The rear caster of a 1.9 kg indoor robot swivels freely on this piece, which must also keep the caster from dropping out when the robot is lifted. Measured from the lower face of the body's plastic boss, the boss is 18 mm high with a bore of 8.2 mm at the bottom that widens to 8.6 mm at the top; below it come a 1.6 mm washer and then the nylon fork, whose 7.94 mm bore runs from 1.6 to 9.5 mm below the datum and must hold the piece fast. At a door sill the roller's axle, 35 mm below the datum and 10.5 mm behind the swivel's axis, takes about 9 N to the rear and 9 N upward; above the boss there is room 14.5 mm across, and 20,000 are needed a year.

It has to be fast in the fork, loose in the boss and unable to fall through. A headed steel pin does all three, and at this volume it is cut from wire and headed in one blow, with almost no waste.

The shank is 8 mm across. The sill bends it with 9 N x 35 mm + 9 N x 10.5 mm = 410 N mm at the boss, which is about 8 MPa, so the bore and not strength sets the diameter. Its lower end is tapered to start in the fork, whose bore grips it with 0.06 mm of press.

The shank is 27.8 mm long, so with its lower end flush with the bottom of the fork's bore the head's underside is 0.3 mm above the boss and the swivel can't bind. The bore is open below and the shank has no shoulder, so nothing on the pin stops the press there: a slotted shim, 0.3 mm thick, lies under the head while the fork is pressed on, and is then drawn out. The head is 13 mm across and 2.5 mm thick, which leaves a 2.2 mm ledge all round on the boss. Zinc plating keeps off rust from wet floors.

The part in CadQuery (millimetres):

```python
"""Caster stem. A headed pin: it hangs in the body's boss and is pressed into the fork.
Origin in the middle of its lower end, 9.5 mm below the boss's lower face; z points up. WELL_TOP (that face), STEM_Z and STEM_TOP are heights above the floor."""

import cadquery as cq

WELL_TOP = 60
ROLLER_R = 25
STEM_D = 8
STEM_Z = 2 * ROLLER_R + 0.5
STEM_TOP = WELL_TOP + 18
STEM_L, STEM_HEAD = STEM_TOP + 0.3 - STEM_Z, STEM_D / 2 + 2.5
STEM_PROFILE = [(0, 0), (STEM_D / 2 - 0.4, 0), (STEM_D / 2, 0.8), (STEM_D / 2, STEM_L - 0.2), (STEM_D / 2 + 0.2, STEM_L), (STEM_HEAD - 0.3, STEM_L), (STEM_HEAD, STEM_L + 0.3),
                (STEM_HEAD, STEM_L + 2.2), (STEM_HEAD - 0.3, STEM_L + 2.5), (0, STEM_L + 2.5)]

result = cq.Workplane("XZ").polyline(STEM_PROFILE).close().revolve(360, (0, 0, 0), (0, 1, 0))
```
